Two of these join the left and right base members of a trolley, side by side and 75 mm apart. The members are flat-topped steel channels, 155 mm wide, with centre lines 254 mm either side of the trolley's middle; the beam lies across their tops and is welded there. Rails on the same tops begin 280 mm from the middle, and castor bolt heads limit the beam to 60 mm in width. On each side 1,050 N comes down 297.5 mm from the middle, while the castor's wheel can swing in to 204 mm and push up there, so the members try to roll. An M4 earth screw must fit on top, 220 mm left of the middle. Yearly need: 300.

The offset between load and wheel is up to 93.5 mm, so each side puts 1,050 x 93.5 = 98 N m into the pair of beams, 49 N m into each. A flat bar 40 x 5 mm would see about 294 MPa and yield. A 40 x 40 x 3 mm square tube sees about 10 MPa, and it is stiff in twist as well.

It is S235 tube, sawn to length, because it is welded to the channels. At 530 mm long it overlaps each channel by 88 mm, which gives long weld runs, and it stops 15 mm short of the rails.

The earth screw gets an M4 thread straight in the 3 mm wall, about four turns. That is enough for a ring terminal, and no nut has to be reached inside the tube.

The model, in CadQuery:

```python
"""Cross beam."""

import cadquery as cq

CASTOR_H = 155
FRONT_Y = 440
CHANNEL_T = 5
BASE_Z = CASTOR_H + CHANNEL_T
BEAM, BEAM_WALL, BEAM_L, BEAM_Y = 40, 3, 530, (365, FRONT_Y)
BASE_EARTH = (-220, BEAM_Y[0], BASE_Z + BEAM)

bore = (
    cq.Workplane("XY")
    .box(BEAM_L, BEAM - 2 * BEAM_WALL, BEAM - 2 * BEAM_WALL)
    .edges("|X")
    .fillet(BEAM_WALL)
)

result = (
    cq.Workplane("XY")
    .box(BEAM_L, BEAM, BEAM)
    .edges("|X")
    .fillet(2 * BEAM_WALL)
    .cut(bore)
    .copyWorkplane(cq.Workplane("XY", origin=(BASE_EARTH[0], 0, BEAM / 2)))
    .circle(4 / 2)
    .cutBlind(-BEAM_WALL)  # M4
)
```
